Design the fork that holds a robot's tilting wrist. Origin at the wrist centre, tilt axis y, x back to the forearm, z up; mm.

- Wrist: flats at y ±52, Ø128 body pointing forward, no wider than Ø100 from 147 out to its end at 182, tilts ±135°. Straight ahead, it takes a Ø6 zeroing pin from the −y side at x −79.1, z 18.2.
- Tilt reducer on y 70: Ø97 spigot inward, Ø120 flange, 12 M5 on Ø109.
- Bearing cup on y −75: Ø90 body, Ø112 flange, four M4 on Ø102.
- Two motors, 60 square, with corners notched 10 mm behind a 7 mm flange, 150 long, lying along y: x 221 from y 92, x 157.5 from y −92. Their plates take M4 at x −14 and +4, z ±45 from each motor's axis. Belts run at y ±108 to the tilt axis, under covers.
- Forearm tube at x 300: Ø92 spigot, six M6 on Ø113, Ø6 dowel.
- Connector plate on top at x 190: 64×44, M4 at ±26, ±16.

It rolls about x with 216 N m peak and must pass a 350 square hatch. Dusty; 300 a year.

Weight at this end loads every joint behind it, and the shape is mostly rooms: one for the motors and one for each belt. A cored sand casting in A356, heat treated to T6 and milled, gives these in one piece.

The throat follows the wrist. Bosses at y ±54 stand 2 mm off its flats, and the arms at ±67 clear the Ø128 body by 3 mm. The throat's floor has flanks at 45°, parallel to the body when it is tilted 135°, again with about 3 mm to spare.

The motors lie side by side, 64 mm apart. Each belt room is an oval with a 14 mm wall, wide enough for the covers' M5 threads. Round the front on the +y side the tilt reducer's seat thins it to 7.5 mm, so that cover's first screws stand further back, at x 48. The rooms' rims are at y ±99, and the covers dome out over the pulleys.

Behind the motors the ovals join in a neck with a bored pilot for the tube. The top pad has a port under the connector plate for air and signal lines.

The part in CadQuery (millimetres):

```python
"""Fork."""

import math
import cadquery as cq

WAYS = {"+X": (1, 0, 0), "+Y": (0, 1, 0), "-Y": (0, -1, 0), "+Z": (0, 0, 1)}
PITCH = {3: 0.5, 4: 0.7, 5: 0.8, 6: 1, 8: 1.25, 10: 1.5, 12: 1.75}
TAP_DRILL = {3: 2.5, 4: 3.3, 5: 4.2, 6: 5, 8: 6.8, 10: 8.5, 12: 10.2}
DRILL_POINT = 140
DOWELS = {5: 12, 6: 12, 8: 16, 10: 20}  # ISO 2338 m6, diameter and length; half of each stands in either piece
STOCK = 3  # on the faces of castings that are machined
LEAD = 0.6  # lead-in chamfer of seats, spigots and shaft ends
PLAY = 0.04  # of a spigot in its pilot, on the diameter


def polar(r, angle, centre=(0, 0)):
    return centre[0] + r * math.cos(math.radians(angle)), centre[1] + r * math.sin(math.radians(angle))


def circle(pcd, count, start=0, centre=(0, 0)):
    return [polar(pcd / 2, start + 360 * k / count, centre) for k in range(count)]


def grid(us, vs):
    return [(u, v) for u in us for v in vs]


SOLID_25 = dict(od=120, flange=20, pcd=109, count=12, screw=5, collar=97, out_z=40)
BELT_PITCH = 5
BELT_5 = dict(teeth=116, driven=30, driver=25)
BELT_6 = dict(teeth=93, driven=30, driver=30)


def pitch_radius(teeth):
    return teeth * BELT_PITCH / (2 * math.pi)


def centres(teeth, driven, driver):
    """The distance between a belt's two shafts."""
    free = (teeth - (driven + driver) / 2) * BELT_PITCH
    return (free + math.sqrt(free ** 2 - 8 * (pitch_radius(driven) - pitch_radius(driver)) ** 2)) / 4


ZERO_PIN = 6
TUBE_DOWEL = 6
NECK_FACE = 300
NECK_PCD = 113
NECK_PILOT = 92
NECK_DOWEL = polar(NECK_PCD / 2, 30)
OVAL_REAR, OVAL_R, OVAL_WALL, OVAL_SCREW_IN, FORK_HALF = 206, 77, 14, 6.5, 99
OVAL_SCREW_R = OVAL_R - OVAL_SCREW_IN
# one side of the fork, and its cover
NEAR = dict(
    side=-1, way="-Y", front=-11, front_r=OVAL_R,
    screws=[(-11 - OVAL_SCREW_R, 0), *grid((97,), (-OVAL_SCREW_R, OVAL_SCREW_R)), (OVAL_REAR + OVAL_SCREW_R, 0)],
)
FAR = dict(
    side=1, way="+Y", front=0, front_r=68,
    screws=[*grid((48,), (-63.5, 63.5)), *grid((148,), (-68, 68)), (OVAL_REAR + OVAL_SCREW_R, 0)],
)
THROAT_HALF, THROAT = 67, [(-120, -100), (161, -100), (156, -61, 20), (114, -19, 20), (114, 19, 20), (156, 61, 20), (161, 100), (-120, 100)]
FORK_BOSS, FORK_BOSS_R = 54, 61
NECK = [(66.5, -64, 36), (69, 0), (66.5, 64, 36), (-66.5, 64, 36), (-69, 0), (-66.5, -64, 36)]
MOTOR_ROOM = [(121, -16, 8), (163, -58, 8), (165, -69, 5), (236, -69, 30), (274, -30, 20), (274, 30, 20), (236, 69, 30), (165, 69, 5), (163, 58, 8), (121, 16, 8)]
BELT_FLOOR, PLATE_FLOOR, MOTOR_ROOM_HALF, PLATE_FLOOR_FROM = 77, 92, 84, 112
J5_MOTOR = centres(**BELT_5)
J6_MOTOR = centres(**BELT_6)
MOTOR_WINDOW = 75
WRIST_PLATE_SPOTS = grid((-14, 4), (-45, 45))
WRIST_FLAT = 52
J5_FACE = WRIST_FLAT - 2
J5_SEAT = J5_FACE + SOLID_25["out_z"] - SOLID_25["flange"]
SERVICE_X = 190
SERVICE_PLATE = (64, 44)
SERVICE_TOP = OVAL_R + 1
SERVICE_SPOTS = grid((-26, 26), (-16, 16))
J5_ZERO = polar(OVAL_SCREW_R, 165, (NEAR["front"], 0))  # with the wrist straight ahead, a pin passes from under the near cover's rim into the wrist body
CUP_D, CUP_SEAT, CUP_FLANGE, CUP_PCD = 90, 75, (112, 5), 102  # the cup that holds the wrist's bearing; two screws in its jack threads draw both off
J5_CORED, CUP_CORED, NECK_CORED = 90, 84, 80  # the holes as cast


def outline(points):
    """A polygon; a third number rounds that corner."""
    sketch = cq.Sketch().polygon([p[:2] for p in [*points, points[0]]])
    for u, v, *r in points:
        if r:
            sketch = sketch.vertices(cq.NearestToPointSelector((u, v, 0))).fillet(r[0]).reset()
    return sketch


def across(y, x=0, z=0):
    """A workplane across the Y axis; it extrudes towards -Y."""
    return cq.Workplane("XZ", origin=(x, y, z))


def oval(o, by, y):
    """The outline of one side of the fork, moved inward."""
    front, rear = o["front_r"] - by, OVAL_R - by
    touch = 90 + math.degrees(math.asin((rear - front) / (OVAL_REAR - o["front"])))
    nose = [polar(front, a, (o["front"], 0)) for a in (touch, 180, -touch)]
    tail = [polar(rear, a, (OVAL_REAR, 0)) for a in (-touch, 0, touch)]
    return (
        across(y)
        .moveTo(*nose[0])
        .threePointArc(nose[1], nose[2])
        .lineTo(*tail[0])
        .threePointArc(tail[1], tail[2])
        .close()
    )


def turned(profile):
    """A profile of (radius, height) turned about Z."""
    return cq.Workplane("XZ").polyline(profile).close().revolve(360, (0, 0, 0), (0, 1, 0)).val()


def stepped(r, depth, core, run_out):
    """A hole with a narrower drilled end."""
    cone = math.tan(math.radians(90 - DRILL_POINT / 2))
    return turned([(0, 1), (r, 1), (r, -depth), (core, -depth), (core, -depth - run_out), (0, -depth - run_out - core * cone)])


def tapped(d, depth):
    """Threads stand at their major diameter."""
    return stepped(d / 2, depth, TAP_DRILL[d] / 2, 2 * PITCH[d])


def through(d, depth):
    return turned([(0, 1), (d / 2, 1), (d / 2, -depth - 1), (0, -depth - 1)])


def seat(d, depth):
    """A bore from its mouth, with a lead-in."""
    r = d / 2
    return turned([(0, 1), (r + LEAD, 1), (r + LEAD, 0), (r, -LEAD), (r, -depth), (0, -depth)])


def spread(tool, way, at, points=((0, 0),)):
    """The tool at points of a face; its own z points that way."""
    plane = cq.Plane(at, (0, 1, 0) if way[1] == "X" else (1, 0, 0), WAYS[way])
    return cq.Workplane(plane).pushPoints(points).eachpoint(lambda loc: tool.moved(loc), True)


# outside
fork = oval(NEAR, 0, THROAT_HALF).extrude(THROAT_HALF + FORK_HALF)
fork = fork.cut(across(THROAT_HALF).placeSketch(outline(THROAT)).extrude(2 * THROAT_HALF))
fork = fork.union(oval(FAR, 0, THROAT_HALF).extrude(THROAT_HALF - FORK_HALF))

boss = (
    cq.Workplane("XY")
    .polyline([(0, FORK_BOSS), (FORK_BOSS_R, FORK_BOSS), (FORK_BOSS_R + 2, THROAT_HALF + 1), (0, THROAT_HALF + 1)])
    .close()
    .revolve(360, (0, 0, 0), (0, 1, 0))
    .faces("<Y")
    .edges()
    .fillet(2)
)
fork = fork.union(boss).union(boss.mirror("XZ"))

neck = cq.Workplane("YZ", origin=(OVAL_REAR + 20, 0, 0)).placeSketch(outline(NECK)).extrude(NECK_FACE - OVAL_REAR - 20)
fork = (
    fork.union(neck)
    .edges(cq.selectors.BoxSelector((240, -80, -75), (NECK_FACE - 10, 80, 75), boundingbox=True))
    .fillet(8)
)

service_pad = (
    cq.Workplane("XY", origin=(SERVICE_X + 0.5, 0, OVAL_R - 2))
    .placeSketch(cq.Sketch().rect(SERVICE_PLATE[0] + 1, SERVICE_PLATE[1] + 2).vertices().fillet(6))
    .extrude(SERVICE_TOP - OVAL_R + 2, taper=5)
)
fork = fork.union(service_pad)

# room
room = oval(NEAR, OVAL_WALL, -BELT_FLOOR).extrude(45).union(oval(FAR, OVAL_WALL, BELT_FLOOR).extrude(-45))
room = room.cut(
    cq.Workplane("XY")
    .box(NECK_FACE - PLATE_FLOOR_FROM, 2 * (PLATE_FLOOR + 2), 2 * OVAL_R)
    .translate(((NECK_FACE + PLATE_FLOOR_FROM) / 2, 0, 0))
)
room = room.union(across(MOTOR_ROOM_HALF).placeSketch(outline(MOTOR_ROOM)).extrude(2 * MOTOR_ROOM_HALF))
for side, cored in ((1, J5_CORED), (-1, CUP_CORED)):
    window = (
        across(side * (THROAT_HALF + 7), (J5_MOTOR + J6_MOTOR) / 2)
        .rect(J5_MOTOR - J6_MOTOR + MOTOR_WINDOW - 8, MOTOR_WINDOW)
        .extrude(-side * (FORK_HALF - THROAT_HALF - 7))
        .edges("|Y")
        .fillet(8)
    )
    core = across(side * (FORK_BOSS - 10)).circle(cored / 2).extrude(-side * (FORK_HALF - FORK_BOSS + 10))
    room = room.union(window).union(core)
room = room.union(cq.Workplane("YZ", origin=(250, 0, 0)).circle(NECK_CORED / 2).extrude(NECK_FACE + 30 - 250))
fork = fork.cut(room)

for o in (NEAR, FAR):  # the floors under the motor plates
    fork = fork.cut(oval(o, OVAL_WALL + 1, o["side"] * PLATE_FLOOR).extrude(-o["side"] * STOCK))

# J5 flange seat, pilot and screws
at = (0, J5_SEAT, 0)
fork = (
    fork.cut(across(J5_SEAT).circle((SOLID_25["od"] + 1) / 2).extrude(-(FORK_HALF - J5_SEAT + 0.5)))
    .cut(spread(seat(SOLID_25["collar"] + PLAY, J5_SEAT - FORK_BOSS + 1), "+Y", at))
    .cut(spread(through(SOLID_25["screw"], J5_SEAT - FORK_BOSS), "+Y", at, circle(SOLID_25["pcd"], SOLID_25["count"])))
)

# cup face, bore and screws
at = (0, -CUP_SEAT, 0)
fork = (
    fork.cut(across(-CUP_SEAT).circle((CUP_FLANGE[0] + 2) / 2).extrude(BELT_FLOOR - CUP_SEAT + 0.5))
    .cut(spread(seat(CUP_D + PLAY, CUP_SEAT - FORK_BOSS + 1), "-Y", at))
    .cut(spread(tapped(4, 11), "-Y", at, circle(CUP_PCD, 4, 45)))
)

# zero pin hole
fork = fork.cut(spread(through(ZERO_PIN, FORK_HALF - THROAT_HALF), "-Y", (0, -FORK_HALF, 0), [J5_ZERO]))

# plate screws and cover screws
for o, x in ((FAR, J5_MOTOR), (NEAR, J6_MOTOR)):
    fork = fork.cut(spread(tapped(4, 10), o["way"], (x, o["side"] * PLATE_FLOOR, 0), WRIST_PLATE_SPOTS))
    fork = fork.cut(spread(tapped(5, 11), o["way"], (0, o["side"] * FORK_HALF, 0), o["screws"]))

# neck pilot, screws and dowel
at = (NECK_FACE, 0, 0)
fork = (
    fork.cut(spread(seat(NECK_PILOT, 5), "+X", at))
    .cut(spread(tapped(6, 12), "+X", at, circle(NECK_PCD, 6)))
    .cut(spread(stepped(TUBE_DOWEL / 2, DOWELS[TUBE_DOWEL] / 2 + 0.5, TUBE_DOWEL / 2 - 0.1, 1), "+X", at, [(NECK_DOWEL[0], -NECK_DOWEL[1])]))
)

# service port and screws
fork = (
    fork.cut(cq.Workplane("XY", origin=(SERVICE_X - 5, 0, SERVICE_TOP + 1)).circle(20).extrude(-11))
    .cut(spread(tapped(4, 8), "+Z", (SERVICE_X, 0, SERVICE_TOP), SERVICE_SPOTS))
)

result = fork
```
